- Holds a gearmotor and a driven wheel's bearings in line. Two per robot, 600 a year.
- Datum: centre of the gearbox face; x outward along the wheel axis.
- Gearbox: 32 mm pilot, 4 mm high; four M5 threads on a 44 mm circle, at 45°.
- Coupling: 28 mm across, from x = 6 to 49.
- Two bearings 12 × 28 × 8 at x = 52 to 68, kept by a 28 mm bore circlip.
- Plate below, 41 mm under the axis: M5 threads at x = 19 and 41, y = ±20; 4 mm dowels, 6 mm proud, at (30, ±15).
- Wheel's middle plane at x = 90. The wheel begins at x = 67.5 and is hollow inside a 77 mm radius, as far as its hub at x = 75.
- Load: 100 N up at the wheel, 300 N in bumps; torque 4.4 N m, 8.8 N m at peak.
- Dry indoor use.

A bent bracket with a separate bearing block would need aligning at every assembly. One U milled from 6061-T6 holds the gearbox pilot and the bearing seat in line by itself.

The motor wall is 10 mm thick, so an M5 × 16 screw has 6 mm in the gearbox. The outer wall is 22 mm. It holds both bearings and the circlip groove, with a 2 mm shoulder behind them. The 40 mm gap takes the coupling, whose first 4 mm sit inside the pilot bore. Holes through the outer wall let a key reach the gearbox screws.

In a bump the wheel tries to lift the foot about its inner edge. The two outer screws then hold about 540 N together. The foot is 10 mm thick, with one round dowel hole and one slot.

At 55 mm wide, the end fits inside the hollow rim. The top edges have 12 mm chamfers and the sides have spare M4 threads.

CAD program (build123d, mm):

```python
"""Motor mount. From the gearbox face, with the wheel's axis along x."""

import math
from build123d import *

PITCH = {3: 0.5, 4: 0.7, 5: 0.8, 6: 1, 8: 1.25, 10: 1.5}
CLEAR = {3: 3.4, 4: 4.5, 5: 5.5, 6: 6.6}
CORE = {3: 2.5, 4: 3.3, 5: 4.2, 6: 5, 8: 6.8}
RUN_OUT = 2  # pitches of drilled hole under a blind thread
DRILL_POINT = 118
LEAD_IN = 0.5  # chamfer of bores and shaft ends
DOWEL_D = 4
DOWEL_L = 12
DOWEL_ROOM = 1  # reamed past a dowel's tip
DOWEL_SLOT = (5, 4.02)  # the second dowel of each pair only clocks its block, and is free toward the first
WHEEL_D = 180
AXLE_Z = WHEEL_D / 2
PLATE_Z, PLATE_T = 43, 6  # the plate below: height of its underside above the ground, and its thickness
FLOOR = PLATE_Z + PLATE_T
MOUNT_L, MOUNT_W, MOUNT_TOP, MOUNT_BASE, MOUNT_CHAMFER = 72, 55, 30, 10, 12
MOUNT_DROP = AXLE_Z - FLOOR
MOTOR_WALL, BEARING_WALL = 10, 22
MOUNT_MID = (MOTOR_WALL + MOUNT_L - BEARING_WALL) / 2
MOUNT_SCREWS = [(MOUNT_MID + x, y) for x in (-11, 11) for y in (-20, 20)]
MOUNT_DOWELS = [(MOUNT_MID, y) for y in (-15, 15)]
MOUNT_SIDE_HOLES = [(x, z) for x in (MOTOR_WALL / 2, MOUNT_L - BEARING_WALL / 2) for z in (0, -30)]
MOUNT_SIDE_THREAD = 6
PILOT_D = 32
GEARBOX_PCD = 44
WHEEL_BEARING = (12, 28, 8)
SEAT_DEPTH, SEAT_SHOULDER = 20, 24
CIRCLIP_GROOVE, CIRCLIP_SLOT = 29.4, 1.3  # DIN 472 28 x 1.2
BEARING_PAIR = 2 * WHEEL_BEARING[2]
UP = (Align.CENTER, Align.CENTER, Align.MIN)
X, Y, Z = Vector(1, 0, 0), Vector(0, 1, 0), Vector(0, 0, 1)


def facing(point, way, across=None):
    """The place at point whose z axis points along way."""
    return Location(Plane(point, x_dir=across or (Y if abs(Vector(way).X) > 0.9 else X), z_dir=way))


def polar(radius, angle):
    return radius * math.cos(math.radians(angle)), radius * math.sin(math.radians(angle))


def turned(*profile):
    """A solid of revolution about z through (radius, z) corners."""
    with BuildPart() as solid:
        with BuildSketch(Plane.XZ):
            Polygon(*profile, align=None)
        revolve(axis=Axis.Z)
    return solid.part


def tapped_hole(size, depth):
    """A blind thread from z = 0 down, with its drilled run-out and point."""
    core, drilled = CORE[size] / 2, depth + RUN_OUT * PITCH[size]
    point = core / math.tan(math.radians(DRILL_POINT / 2))
    return turned((0, 0), (0, -drilled - point), (core, -drilled), (core, -depth), (size / 2, -depth), (size / 2, 0))


def dowel_slot(hole, slot, plate):
    """A blind slot in an underside, for the second dowel of a pair; it points at the first one's hole."""
    with BuildPart() as seat:
        with BuildSketch(Plane(slot, x_dir=Vector(slot) - Vector(hole), z_dir=Z)):
            SlotOverall(*DOWEL_SLOT)
        extrude(amount=DOWEL_L - plate + DOWEL_ROOM)
    return seat.part


def bearing_seat(diameter, depth, shoulder, reach):
    """A bore from z = 0 down, with its lead-in and a smaller hole behind the shoulder."""
    r = diameter / 2
    return turned((0, 0), (0, -reach), (shoulder / 2, -reach), (shoulder / 2, -depth), (r, -depth), (r, -LEAD_IN), (r + LEAD_IN, 0))


def wheel_bearing_seat(depth, reach):
    """The seat of a pair of wheel bearings, with the groove of their circlip."""
    with BuildPart() as seat:
        add(bearing_seat(WHEEL_BEARING[1], depth, SEAT_SHOULDER, reach))
        with Locations((0, 0, BEARING_PAIR - SEAT_DEPTH)):
            Cylinder(CIRCLIP_GROOVE / 2, CIRCLIP_SLOT, align=UP)
    return seat.part


GEARBOX_HOLES = [polar(GEARBOX_PCD / 2, 45 + 90 * k) for k in range(4)]

with BuildPart() as mount:
    with Locations((0, 0, -MOUNT_DROP)):
        Box(MOUNT_L, MOUNT_W, MOUNT_DROP + MOUNT_TOP, align=(Align.MIN, Align.CENTER, Align.MIN))
    chamfer(mount.edges().filter_by(Axis.X).group_by(Axis.Z)[-1], MOUNT_CHAMFER)
    with Locations((MOUNT_MID, 0, MOUNT_BASE - MOUNT_DROP)):
        Box(MOUNT_L - MOTOR_WALL - BEARING_WALL, MOUNT_W, MOUNT_DROP + MOUNT_TOP, align=UP, mode=Mode.SUBTRACT)
    with Locations(facing((MOUNT_L, 0, 0), X)):
        add(wheel_bearing_seat(SEAT_DEPTH, BEARING_WALL), mode=Mode.SUBTRACT)
    with Locations(facing((0, 0, 0), -X)):
        add(turned((0, 0), (0, -MOTOR_WALL), (PILOT_D / 2, -MOTOR_WALL), (PILOT_D / 2, -LEAD_IN), (PILOT_D / 2 + LEAD_IN, 0)), mode=Mode.SUBTRACT)
        with Locations(*GEARBOX_HOLES):
            Hole(CLEAR[5] / 2)  # in the bearing wall these let the key through
    with Locations(*MOUNT_SCREWS):
        Hole(CLEAR[5] / 2)
    with Locations(*MOUNT_DOWELS):
        Hole(DOWEL_D / 2)
    add(dowel_slot(*[(x, y, -MOUNT_DROP) for x, y in MOUNT_DOWELS], PLATE_T), mode=Mode.SUBTRACT)
    with Locations(*[facing((x, side * MOUNT_W / 2, z), side * Y) for x, z in MOUNT_SIDE_HOLES for side in (-1, 1)]):
        add(tapped_hole(4, MOUNT_SIDE_THREAD), mode=Mode.SUBTRACT)

result = mount.part
```
